The flat metal deck of an outdoor robot closes a large opening in its plastic shell, and the electronics lie right below. Design the seal between them. Sizes are from the robot's centre, x to the side and y to the rear.

- The deck's corners are at (±289, -77.5), (±289, 257) and (±237.6, 346) mm.
- The shell, of 3.7 mm ABS, offers a ledge 20 mm wide inside that edge. Along the rear and the two slanting edges its outer 6 mm curve down, with a radius of 8 mm. In front it is half of a strip 41 mm wide, with the next opening beyond. The opening's corners have a 12 mm radius.
- Eleven M3 screws hold the deck, at (0, 336), (±145, -68), (±278, -68), (±278, 95), (±278, 252) and (±228, 336).
- Each screws into a 4 mm metal insert that stands 1.0 mm above the ledge. The deck comes to rest on these inserts. They are open below, and sealant beds the screws.
- IP55, sun and frost, from -10 to 45 °C.
- The deck is lifted off for service, and the seal goes with it.
- One per robot, 60 a year.

The inserts fix the gap at 1.0 mm, so at each screw foam 1.5 mm thick is squeezed by a third, however hard someone turns it. Between the screws the foam pushes deck and ledge apart a little and is squeezed less. Closed cells keep water from soaking through, and an adhesive back holds the gasket on the deck.

With the eleven screws alone, the ledge in front is too weak for this. Foam squeezed by a third pushes with some 0.04 N/mm², or 0.7 N on each mm of a ring 18 mm wide. Between the two middle screws, 290 mm apart, that would bend the plastic strip by 0.7 × 290⁴ / (384 × 2200 × 250) = 23 mm, and the foam has only 0.5 mm to give. A screw of the next cover also holds the strip, halfway between these two, but even if it stood firm, the strip would bend by 1.5 mm. So the foam would push the strip away until hardly any squeeze was left, and the seal could leak there. The front therefore gets six more screws, at (±36, -68), (±90, -68) and (±210, -68), and the gasket has holes for them. The shell's designer is asked for six more inserts there, which stand 1.0 mm above the ledge like the others, and the deck's designer for six more holes of 3.8 mm. Over the longest gap, 72 mm, the strip then bends by 0.7 × 72⁴ / (384 × 2200 × 250) = 0.09 mm, which leaves the foam squeezed by a quarter. The next cover's seal pushes on the strip too, but even if that doubles the bend to 0.18 mm, a squeeze of a fifth is left.

The ring uses nearly the whole ledge. It starts 2 mm inside the deck's edge, so that squeezed foam doesn't show, and ends at the opening, which makes it 18 mm wide.

That width lets the screws pass through the seal. Each gets a 7 mm hole, which clears its 4 mm insert even if the foam is stuck on a little askew. At least 4 mm of foam remains all round each hole. At the three rear screws the ledge curves away only 0.5 mm outside the hole, so there the seal rests on the 6.5 mm of foam on the inner side. Water that reaches a screw could run down its thread and out of the open insert, so the sealant must fill the thread, and is renewed whenever the deck has been off.

The gasket is laser-cut in one piece, so there are no joints at the corners to leak.

The part in CadQuery (millimetres):

```python
"""Deck gasket."""

import math
import cadquery as cq

SHELL_X = 315
TAIL_Y = 350
HAUNCH_Y = 220
CORNER_ANGLE = 30
RIDGE_Y = -78
BEVEL_W = 26
GASKET_T = 1.5
FLANGE_W = 20


def tan(degrees):
    return math.tan(math.radians(degrees))


def both_sides(points):
    """An outline that is symmetric about the y axis, from its half on +x."""
    return [*points, *[(-x, y) for x, y in reversed(points)]]


DECK_X = SHELL_X - BEVEL_W
DECK_BREAK, DECK_END = HAUNCH_Y + BEVEL_W / tan(CORNER_ANGLE) - 8, TAIL_Y - 4
DECK_OUTLINE = both_sides([(DECK_X, RIDGE_Y + 0.5), (DECK_X, DECK_BREAK),
                           (DECK_X - (DECK_END - DECK_BREAK) * tan(CORNER_ANGLE), DECK_END)])
# Close together in front, where the shell's narrow strip would bend away from the foam
DECK_HOLES = [(0, 336), *both_sides([(36, -68), (90, -68), (145, -68), (210, -68), (278, -68),
                                     (278, 95), (278, 252), (228, 336)])]


def hatch(points):
    """The opening under a cover."""
    return (
        cq.Workplane("XY")
        .polyline(points).close()
        .offset2D(-FLANGE_W, "intersection")
        .extrude(GASKET_T)
        .edges("|Z").fillet(12)
    )


gasket = (
    cq.Workplane("XY")
    .polyline(DECK_OUTLINE).close()
    .offset2D(-2, "intersection")
    .extrude(GASKET_T)
    .cut(hatch(DECK_OUTLINE))
    .pushPoints(DECK_HOLES)
    .circle(3.5)
    .cutThruAll()
)

result = gasket
```
